- Carries the rear side of a grill cart's side table. The table must stand level, and after being lifted it must turn down 90 degrees and hang. No loose parts, no tools.
- Datum: the axis of the upper of two shoulder screws, at the face they are screwed to. x toward the cart, y rearward, z up.
- The shoulders are 9 mm in diameter and 4.5 mm long, under 15 mm heads. The lower one is at z = -40.
- The table's underside is at z = 13, with M6 threads at x = 8 and -122, y = 15.5.
- The worktop's edge is at x = 27, from z = 13 upward; a post face is at x = 42.
- The table may be lifted 26 mm.
- Worst load: 44 Nm turning the table's outer end down, all on this bracket.
- Outdoors; 20,000 a year.

Two fixed screws can both lock and release the table if one sits in a slot and the other in an open notch. The upright slot, 9.4 mm wide with 26 mm of travel, stays on the upper screw. The notch below opens downward and drops over the lower screw, so the table's weight keeps it locked. Lifted, the notch is free and the bracket turns on the slot's lower end. A nick in the sloping edge then rests on the lower screw.

Slot and notch are offset by 0.2 mm each way. That is their play, so the table is level once its weight bears.

44 Nm over 40 mm is 1,100 N at each screw. On 9 x 2 mm that is a bearing pressure of 61 MPa. Bending around the slot needs a load test.

The heel ends at x = 17 with a 9 mm corner, to turn clear of the worktop. A 22 mm flange takes the table's screws. 2 mm DC01 is stamped, flanged, tumbled and zinc plated.

CAD program (CadQuery, mm):

```python
"""Rear table bracket. Origin on the upper screw's axis, in the middle of the web: 3 mm rearward of the brief's datum."""

from math import cos, radians, sin
import cadquery as cq

STRIP = 2
CLEAR = 6.6
SHOULDER, SHOULDER_L, SHOULDER_HOLE = 9, 4.5, 9.4
TOP_H = 60
TOP_Z = 915
RIM_Z = TOP_Z - TOP_H
HANG_Z = 842
HANG_PITCH = 40
HANG_LIFT = 26
HANG_Y = 277.5
BRACKET_Y = HANG_Y + SHOULDER_L - 0.5 - STRIP / 2
BRACKET_SCREWS = [(8, 293), (-122, 293)]  # from the slot and from the cart's middle


def swing(radius, angle):
    """Point on a circle about the slot's lower end."""
    return radius * cos(radians(angle)), radius * sin(radians(angle)) - HANG_LIFT


t, top, heel, toe, low = STRIP, RIM_Z - HANG_Z, 17, BRACKET_SCREWS[-1][0] - 10, -50  # the heel is cut back to swing clear under the worktop's rim
play = (SHOULDER_HOLE - SHOULDER) / 2  # slot and notch are set off by it, so that the table is level when its weight bears
r = 1  # inside of the bend

# folded sheet
sheet = (
    cq.Workplane("YZ", origin=(toe, 0, 0))
    .moveTo(-t / 2, low)
    .lineTo(-t / 2, top - t - r)
    .tangentArcPoint((t / 2 + r, top), relative=False)
    .lineTo(22, top)
    .lineTo(22, top - t)
    .lineTo(t / 2 + r, top - t)
    .tangentArcPoint((t / 2, top - t - r), relative=False)
    .lineTo(t / 2, low)
    .close()
    .extrude(heel - toe)
    .edges("|Z and >Y")
    .fillet(4)
)

# outline
outline = (
    cq.Workplane("XZ")
    .polyline([(toe, top), (toe, top - 10), (-67, -2), (-13, low), (heel, low), (heel, top)])
    .close()
    .extrude(25, both=True)
    .edges(cq.selectors.NearestToPointSelector((-67, 0, -2)))
    .fillet(20)
    .edges(cq.selectors.NearestToPointSelector((heel, 0, low)))
    .fillet(9)
)
slot = (
    cq.Workplane("XZ")
    .center(-play, -HANG_LIFT / 2)
    .slot2D(HANG_LIFT + SHOULDER_HOLE, SHOULDER_HOLE, 90)
    .extrude(30, both=True)
)
# the notch that locks the table level
notch = (
    cq.Workplane("XZ")
    .center(play, -HANG_PITCH - 10)
    .slot2D(20 + SHOULDER_HOLE, SHOULDER_HOLE, 90)
    .extrude(30, both=True)
)
outline = outline.cut(slot).cut(notch)
outline = outline.edges("|Y and <Z").sort(lambda e: e.Center().x)[:3].fillet(3)

# the nick that the hanging table rests in
start, end = 180.3, 180.3 + 15
middle = (start + end) / 2
inner, outer = HANG_PITCH - SHOULDER_HOLE / 2, HANG_PITCH + SHOULDER_HOLE / 2
nick = (
    cq.Workplane("XZ")
    .moveTo(*swing(outer, start))
    .threePointArc(swing(outer, middle), swing(outer, end))
    .tangentArcPoint(swing(inner, end), relative=False)
    .threePointArc(swing(inner, middle), swing(inner, start))
    .tangentArcPoint(swing(outer, start), relative=False)
    .close()
    .extrude(30, both=True)
)

bracket = (
    sheet.intersect(outline.cut(nick))
    .copyWorkplane(cq.Workplane("XY", origin=(0, 0, top)))
    .pushPoints([(x, y - BRACKET_Y) for x, y in BRACKET_SCREWS])
    .hole(CLEAR, t)
)

result = bracket
```
